The engine of a slope mower is bolted down round its crankshaft, but its cylinder reaches far forward and needs one more support from the deck. That support stands on 2.5 mm deck sheet at a 16.2 mm hole and meets a 6 mm thick engine lug whose underside is 110 mm above the sheet's top, held by an M8 × 20 screw from above. The engine weighs 31 kg, so on a 45 degree bank up to 215 N can push sideways at the lug, with constant vibration and wet grass about; 200 are needed a year.

A round post is equally stiff in every direction, which suits a machine that leans all ways. It is turned from 30 mm S235 bar, welds to the deck and is coated with it.

If it alone held the engine on the bank, 215 N × 110 mm = 24 N m would bend its foot, about 9 MPa. The broad foot also spreads the load into the thin sheet.

A 16 mm spigot, as long as the sheet is thick, drops into the deck's hole and sets the post's place for welding. The height of 110 mm brings its top to the lug without a shim. The M8 thread is 18 mm deep; the screw reaches 14 mm into it.

The model, in CadQuery:

```python
"""Steady post."""

import cadquery as cq

T_DECK = 2.5
STEADY_D = 30
STEADY_H = 110
STEADY_SPIGOT = 16

STEADY_THREAD, STEADY_HOLE = 18, 23

result = (
    cq.Workplane("XY")
    .circle(STEADY_D / 2)
    .extrude(STEADY_H)
    .faces(">Z")
    .edges()
    .chamfer(1)
    .faces("<Z")
    .workplane()
    .circle(STEADY_SPIGOT / 2)
    .extrude(T_DECK)
    .faces("<Z")
    .edges()
    .chamfer(0.5)
    .faces(">Z")
    .workplane()
    .hole(8, STEADY_THREAD)
    .faces(">Z")
    .workplane()
    .hole(6.8, STEADY_HOLE)
)
```
